Beside a 1 kg melt, in vacuum or argon and at several hundred degrees, one part must keep six turns of a water-cooled induction coil apart on the side where its leads depart, and tie a plate below the coil to one above it, 128 mm apart; 40 are needed a year. The sleeved turns are 8.8 mm thick on a radius of 47 mm at a pitch of 12 mm, centred on mid-height, round a refractory cylinder of 42 mm radius, and the plates' M4 screws lie at a radius of 57 mm. The coil's leads leave 9 mm free on either side of the part's middle plane, and when the crucible is tipped the part bears its share of 20 N.

Beside the coil a metal part would heat up and bridge the turns, and plastic wouldn't stand the heat. Machinable ceramic insulates, bears the temperature and is milled without firing, so the notches keep their pitch.

The comb is a bar of 20.8 × 9 × 128 mm. At 9 mm thick it stays 4.5 mm from its middle plane, well clear of the leads. Its inner edge lies 0.2 mm off the refractory, which it helps to centre.

Six notches open inward, so the comb slides onto the finished coil from outside. They are 9.5 mm high for turns of 8.8, which leaves teeth of 2.5 mm between them, and their corners are rounded by 4 mm because ceramic cracks from sharp ones. Behind the notches 11.4 mm remain for the load.

Each end has an M4 thread 12 mm deep. A 2 mm cross hole near its bottom lets trapped air out, which would otherwise leak into the vacuum for hours.

The model, in CadQuery:

```python
"""Lead comb."""

from math import radians, tan
import cadquery as cq

SIDES = (-1, 1)
PITCH = {3: 0.5, 4: 0.7, 5: 0.8, 6: 1, 8: 1.25, 10: 1.5, 12: 1.75}
DRILL_POINT = 140
COIL_R = 47
COIL_TUBE = 8
COIL_PITCH = 12
COIL_SLEEVE = 0.4
LINER_D = 84
PAD_Z = -75
COMB_R = 57
COMB_T = 9
COMB_OUT = 63
COMB_THREAD = 12
VENT_HOLE = 2
COMB_TOP = 53


def core_of(d):
    """The drill for a thread."""
    return round(d - PITCH[d], 1)


def point_of(d):
    return d / 2 / tan(radians(DRILL_POINT / 2))


def tapped_hole(d, depth, z):
    """A blind thread down from z, drilled three pitches deeper; the drill's point lies beyond the depth."""
    core = core_of(d)
    drilled = depth + 3 * PITCH[d]
    return (
        cq.Workplane("XZ", origin=(0, 0, z))
        .polyline([
            (0, -drilled - point_of(core)),
            (core / 2, -drilled),
            (core / 2, -depth),
            (d / 2, -depth),
            (d / 2, 0),
            (0, 0),
        ])
        .close()
        .revolve(360, (0, 0), (0, 1))
    )


def comb(notches, shift=0):
    """Spaces the turns, and carries the plate above the coil; its origin is on the screws' axis at half height."""
    half, sleeved = (COMB_TOP - PAD_Z) / 2, COIL_TUBE + 2 * COIL_SLEEVE
    x0, x1 = LINER_D / 2 + 0.2 - COMB_R, COMB_OUT - COMB_R
    body = cq.Workplane("XY").box(x1 - x0, COMB_T, 2 * half).translate(((x0 + x1) / 2, 0, 0))

    windows = (
        cq.Sketch()
        .rarray(1, COIL_PITCH, 1, notches)
        .rect(20, sleeved + 0.7)
        .reset()
        .vertices()
        .fillet(4)
    )
    body = body.cut(
        cq.Workplane("XZ", origin=(COIL_R + sleeved / 2 - 9.8 - COMB_R, 0, shift))
        .placeSketch(windows)
        .extrude(COMB_T, both=True)
    )

    thread = tapped_hole(4, COMB_THREAD, half)
    vents = (
        cq.Workplane("XZ")
        .pushPoints([(0, k * (half - COMB_THREAD - 1.5)) for k in SIDES])
        .circle(VENT_HOLE / 2)
        .extrude(COMB_T, both=True)
    )
    return body.cut(thread).cut(thread.mirror("XY")).cut(vents)


result = comb(6)
```
